Round decks of an open indoor robot are held apart by posts, and this one spans 134 mm between flat faces. It either stands between two decks, where M6 screws reach up to 13 mm into its ends, or is stacked end to end with others, joined by M6 studs 25 mm long. In the worst place a 50 N push on the top deck, 268 mm above the joint, is shared by four posts. Visitors see and touch it; 55 are needed a year.

One part serves every position if both ends are the same, so each has an M6 thread 15 mm deep in a hole drilled to 19. A screw reaching 13 mm in never bottoms. A 25 mm stud run fully into one post still leaves 10 mm for the next.

I turn it from 12 mm bright bar in 303 stainless, which cuts and taps freely and needs no coating where hands touch it. Facing sets the 134 mm length, which keeps the decks parallel.

At the joint each post sees 12.5 N x 268 mm = 3.4 N·m. Over the tapped section that is about 21 MPa, so 12 mm is ample and leaves a 3 mm wall round the thread. The end faces stay shut as long as the stud pulls with about 2 kN, which is light tightening for M6. The ends have 0.5 mm chamfers round the outside, so no burr there holds the post off its seat. At a sharp mouth, a burr raised by the tap would keep two stacked posts from closing face to face. Both mouths are therefore countersunk to 7 mm across, 0.5 mm beyond the thread all round, which leaves a flat ring 2 mm wide to seat on.

CAD program (build123d, mm):

```python
"""Long post."""

from math import radians, tan
from build123d import *

POST_D = 12
LONG_POST = 134
POST_CHAMFER = 0.5
POST_THREAD = 15
POST_DRILLED = 19
POST_MOUTH_D = 7  # countersunk, so that no burr from the tap stands on the end face
PITCH = {3: 0.5, 4: 0.7, 5: 0.8, 6: 1, 10: 1.5}  # ISO metric coarse
DRILL_POINT = 140
ON_FLOOR = (Align.CENTER, Align.CENTER, Align.MIN)


def section(*points, plane=Plane.XZ):
    """A closed outline; for a round piece its points are radius and height."""
    with BuildSketch(plane) as outline:
        Polygon(*points, align=None)
    return outline.sketch


def tapped_hole(size, threaded, drilled, mouth):
    """A blind tapped hole with its countersunk mouth at the origin, going down."""
    core = (size - PITCH[size]) / 2
    tip = drilled + core / tan(radians(DRILL_POINT / 2))
    with BuildPart() as hole:
        revolve(section((0, 0), (mouth / 2, 0), (size / 2, (size - mouth) / 2), (size / 2, -threaded), (core, -threaded), (core, -drilled), (0, -tip)), Axis.Z)
    return hole.part


length = LONG_POST

with BuildPart() as post:
    Cylinder(POST_D / 2, length, align=ON_FLOOR)
    chamfer(post.edges().filter_by(GeomType.CIRCLE), POST_CHAMFER)
    with Locations(Pos(0, 0, length), Rot(180, 0, 0)):
        add(tapped_hole(6, POST_THREAD, POST_DRILLED, POST_MOUTH_D), mode=Mode.SUBTRACT)

result = post.part
```
